- Closes the open end of a drone's landing skid, so that it doesn't dig into soil or snag on grass and netting.
- The skid is an aluminium tube, 20 mm outside with a 0.8 mm wall, lying level. The cap stays on for good.
- A foam sleeve of 30 mm diameter ends 15 mm short of the tube's end and keeps the tube off the ground.
- There is no steady load. End-on knocks against kerbs and stones must pass into the tube.
- Every gram is lifted in flight.
- Used outdoors in dry weather; 120 a year.

A smooth nose with no step is what keeps the skid from snagging. The cap is therefore a 10 mm radius dome, flush with the 20 mm tube and 12 mm long. Its flat shoulder butts on the tube's end, so a knock goes into the wall and doesn't shear the glue.

A spigot 10 mm long and 18.1 mm in diameter is bonded inside the 18.4 mm bore, which leaves 0.15 mm all round for adhesive.

Turning from 6061-T6 bar suits a round part at 120 a year and stands up to stones. A 15 mm hole, 14 mm deep from the spigot's end, cuts the mass from about 14 g to under 8 g. It still leaves 8 mm of metal at the nose, where the knocks land.

The part in build123d (millimetres):

```python
"""Skid cap."""

from build123d import *

LEAD_IN = 0.5
TUBE_WALL = 0.8
GLUE_PLAY = 0.3  # on the diameter of a spigot that is bonded into a tube
LEG_D = 20
SKID_CAP_L, SKID_CAP_SPIGOT, SKID_CAP_BORE, SKID_CAP_HOLLOW = 12, 10, 15, 14
UP = (Align.CENTER, Align.CENTER, Align.MIN)
DOWN = (Align.CENTER, Align.CENTER, Align.MAX)

with BuildPart() as cap:
    with BuildSketch(Plane.XZ):
        with BuildLine():
            CenterArc((0, SKID_CAP_L - LEG_D / 2), LEG_D / 2, 0, 90)
            Polyline((0, SKID_CAP_L), (0, 0), (LEG_D / 2, 0), (LEG_D / 2, SKID_CAP_L - LEG_D / 2))
        make_face()
    revolve()
    Cylinder(LEG_D / 2 - TUBE_WALL - GLUE_PLAY / 2, SKID_CAP_SPIGOT, align=DOWN)
    chamfer(cap.edges().group_by(Axis.Z)[0], LEAD_IN)
    with Locations((0, 0, -SKID_CAP_SPIGOT)):
        Cylinder(SKID_CAP_BORE / 2, SKID_CAP_HOLLOW, align=UP, mode=Mode.SUBTRACT)

result = cap.part
```
